Job: carry a 5.9 kg wire feeder behind a robot's elbow.

Datum is the elbow axis: x backward, y toward the lower arm, z up. The elbow offers an upright pad at x 80 with four M6 threads at y 14 and 40, z 32 and 60. The feeder's flat base lies at z 110, from x 69 to 262 and y −130 to 50. It is screwed from below with M6 at x 120 and 200, y −79 and 31.

Allow four times the feeder's weight, 230 N, when the arm brakes.

The lower arm swings past at y 61. The tip of a stop pin comes to y 51 beside the pad, up to z 24; stay 2 mm off it. A welded stiffener may be added on the side away from the lower arm. Workshop air, 400 a year.

An upright face and a level shelf make an angle, so one laser-cut blank with one bend does it. I use 6.35 mm S235 with a 9 mm inside radius. At the bend, 230 N with a lever of about 85 mm gives 20 N m, or 17 MPa over the 168 mm width.

Twist matters more. The pad lies at one end of the plate, and the feeder's middle is about 67 mm to the side of its screws. The shelf's far-off corner would nod, so a gusset is welded under that side.

The shelf runs from y −118 to 50 and out to x 262, level with the feeder's end. Its top is the outer face of the bend, at z 110.

Below the pad screws the edge slants back from y 50 to 44, which keeps it just over 2 mm from the stop pin's tip. Bracket and gusset are powder coated together after welding.

CAD program (CadQuery, mm):

```python
"""Feeder bracket, drawn lying on its pad face: the program's x is the brief's y, its y is the brief's z, and its z is the brief's x less 80."""

import cadquery as cq

CLEAR = {3: 3.4, 4: 4.5, 5: 5.5, 6: 6.6, 8: 9, 10: 11, 12: 13.5, 16: 18}


def corners(w, h, centre=(0, 0)):
    return [(centre[0] + a * w / 2, centre[1] + b * h / 2) for a, b in ((-1, -1), (1, -1), (1, 1), (-1, 1))]


FEEDER_PAD_X, FEEDER_PAD_SCREWS = 80, corners(26, 28, (27, 46))
BEND_R, THICK = 9, 6.35

BEND = THICK + BEND_R
SHELF_Z = 110
SHELF_Y = (-118, 50)
FEEDER_X = (69, 262)
FEEDER_SCREWS = corners(80, 110, (160, -24))
PIN_RELIEF, PIN_RELIEF_Z = 6, min(z for _, z in FEEDER_PAD_SCREWS)  # below its screws the far edge slants away from the tip of the stop pin
PAD_END = -12
CORNER_R = 5
top = FEEDER_X[1] - FEEDER_PAD_X

# The bent sheet, seen from its end
piece = (
    cq.Workplane("YZ", origin=(SHELF_Y[0], 0, 0))
    .moveTo(PAD_END, 0)
    .lineTo(SHELF_Z - BEND, 0)
    .tangentArcPoint((SHELF_Z, BEND), relative=False)
    .lineTo(SHELF_Z, top)
    .lineTo(SHELF_Z - THICK, top)
    .lineTo(SHELF_Z - THICK, BEND)
    .tangentArcPoint((SHELF_Z - BEND, THICK), relative=False)
    .lineTo(PAD_END, THICK)
    .close()
    .extrude(SHELF_Y[1] - SHELF_Y[0])
)

# Relief for the stop pin
relief = (
    cq.Workplane("XY")
    .polyline([(SHELF_Y[1] - PIN_RELIEF, PAD_END), (SHELF_Y[1], PAD_END), (SHELF_Y[1], PIN_RELIEF_Z)])
    .close()
    .extrude(THICK)
)
piece = piece.cut(relief)

# Round corners of the pad and of the shelf
piece = piece.edges("|Z").edges("<Y").fillet(CORNER_R)
piece = piece.edges("|Y").edges(">Z").fillet(CORNER_R)

# Screw holes
pad_holes = cq.Workplane("XY").pushPoints(FEEDER_PAD_SCREWS).circle(CLEAR[6] / 2).extrude(THICK)
shelf_holes = (
    cq.Workplane("XZ", origin=(0, SHELF_Z, 0))
    .pushPoints([(y, x - FEEDER_PAD_X) for x, y in FEEDER_SCREWS])
    .circle(CLEAR[6] / 2)
    .extrude(THICK)
)
result = piece.cut(pad_holes).cut(shelf_holes)
```
